- Closes the cleaning window of a seed-coating chamber and holds the lance that feeds the dressing. It comes off at every cleaning, without tools. It lies behind the machine's right door, which a screw holds shut while the atomiser's cup and the seed disc turn behind the window.
- Datum: the centre of the window, which is 300 × 108 mm in a flat upright wall.
- Four M6 studs stand at ±162 mm along and ±40 mm up; they take wing nuts.
- A foam seal round the window is squeezed from 6 to 4 mm and pushes back with about 0.7 kN in all.
- The lance has a 22 mm thread with a flat 10 mm from its axis. It sits 2 mm below the datum, and its bent tip must always point down when the flat is on top.
- Bolt heads hang above, down to 74 mm over the datum.
- Below, a ledge 100 mm wide stands 5 mm out of the wall. Its top is 70 mm under the datum.
- Wet, dusty, with corrosive dressing. 300 a year.

The seal pushes along the whole rim, but the studs hold only at the ends, 324 mm apart. A flat 2 mm sheet would bow between them and leak in the middle. I fold both long edges outward by 14 mm, which makes a shallow channel that stays straight and gives fingers something to grip.

The hatch is laser-cut and folded from S235, then painted. It measures 346 × 139.5 mm. Inside the rounded folds the foam still has a flat land of at least 10 mm above and below the window. Its upper edge ends 71 mm over the datum, 3 mm under the bolt heads. Its lower edge ends 68.5 mm under the datum, 1.5 mm over the ledge.

The lance's hole is 22.5 mm across with a flat 10.25 mm above its centre. The lance fits only one way round, so its tip can't be turned off the target. The stud holes are 7 mm.

The part in CadQuery (millimetres):

```python
"""Hatch. Reached through the right door, and held by four wing nuts; the lance comes away with it, and then cup and disc pass the window.

The datum, the window's centre, lies at X 485, Y 860. Y points up, and Z outward from the face that lies on the seal.
"""

import math
import cadquery as cq

SKIN = 2
FLANGE = 14
DISC_X = 485
HATCH_PLATE = (312, 658, 791.5, 931)
HATCH_STUDS = [(DISC_X + x, z) for x in (-162, 162) for z in (820, 900)]
LANCE_Z = 858
LANCE_FLAT = 10

x0, x1, low, top = HATCH_PLATE
width, height = x1 - x0, top - low

inside = (
    cq.Workplane("XY", origin=(x0, low + SKIN, SKIN))
    .box(width, height - 2 * SKIN, FLANGE, centered=False)
    .faces("<Z").edges("|X").fillet(SKIN)
)
hatch = (
    cq.Workplane("XY", origin=(x0, low, 0))
    .box(width, height, FLANGE, centered=False)
    .faces("<Z").edges("|X").fillet(2 * SKIN)
    .cut(inside)
)

# the flat keeps the lance's tip down
radius, flat = 11.25, LANCE_FLAT + 0.25
half = math.sqrt(radius**2 - flat**2)
lance_hole = (
    cq.Workplane("XY", origin=(DISC_X, LANCE_Z, 0))
    .moveTo(-half, flat)
    .threePointArc((0, -radius), (half, flat))
    .close()
    .extrude(SKIN)
)
stud_holes = cq.Workplane("XY").pushPoints(HATCH_STUDS).circle(7 / 2).extrude(SKIN)

result = hatch.cut(lance_hole).cut(stud_holes)
```
